A balance checks its own span by lowering a built-in mass onto the weighing cell's stem. Heights are from the flat face of the stem's cup.

- Mass: 100 g within 1 g. The exact value is measured once and stored, so it must not change afterwards.
- Cup: 20 mm across. A 45° cone rises from its face, 16.8 mm wide at the foot and 12.8 mm at +2 mm; the mass must centre on it.
- Above the cone, a spring 8.6 mm across runs up the axis and must never be touched.
- Parked, the mass hangs 2 mm above the cup on two lifter arms, each 1.5 mm thick and 40.2 mm apart inside.
- A leaf spring presses on its top with about 3 N, below a fixed guard at +11 mm.
- Four fixed posts, 6 mm thick, stand 28.3 mm from the axis and limit sideways movement.
- A strong magnet sits 110 mm away.
- Yearly quantity: 3,000.

The mass must load the stem on its axis while a spring occupies that axis, so it is a ring. I turn it from 316 stainless, which resists corrosion and is hardly drawn by the magnet, and polish it so that little dirt clings and its mass stays put.

The outside is 48 mm. That covers the lifter arms, 43.2 mm over their outer faces, and leaves over 1 mm to the posts. The bore is 14 mm, 2.7 mm clear of the spring, so in a sideways knock the posts stop the ring before it reaches the spring.

The height follows from the mass: π x (24² - 7²) x 7.6 mm = 12.6 cm³, less the chamfers, at 8.0 g/cm³ is 100 g. Parked, the ring's top is then 1.4 mm below the guard, which leaves room for the leaf.

Underneath, the bore opens with a 1.5 mm chamfer at 45°. It slips over the cup's cone with 0.1 mm a side and centres the ring as it comes down.

CAD program (CadQuery, mm):

```python
"""Weight."""

import cadquery as cq

WEIGHT_D = 48
WEIGHT_BORE = 14
WEIGHT_H = 7.6
WEIGHT_CHAMFER = 1.5

WEIGHT_BORE_LINE = [(WEIGHT_BORE / 2, WEIGHT_H), (WEIGHT_BORE / 2, WEIGHT_CHAMFER), (WEIGHT_BORE / 2 + WEIGHT_CHAMFER, 0)]

r = WEIGHT_D / 2

result = (
    cq.Workplane("XZ")
    .polyline([(r - 0.4, 0), (r, 0.4), (r, WEIGHT_H), *WEIGHT_BORE_LINE])
    .close()
    .revolve(360, (0, 0, 0), (0, 1, 0))
)
```
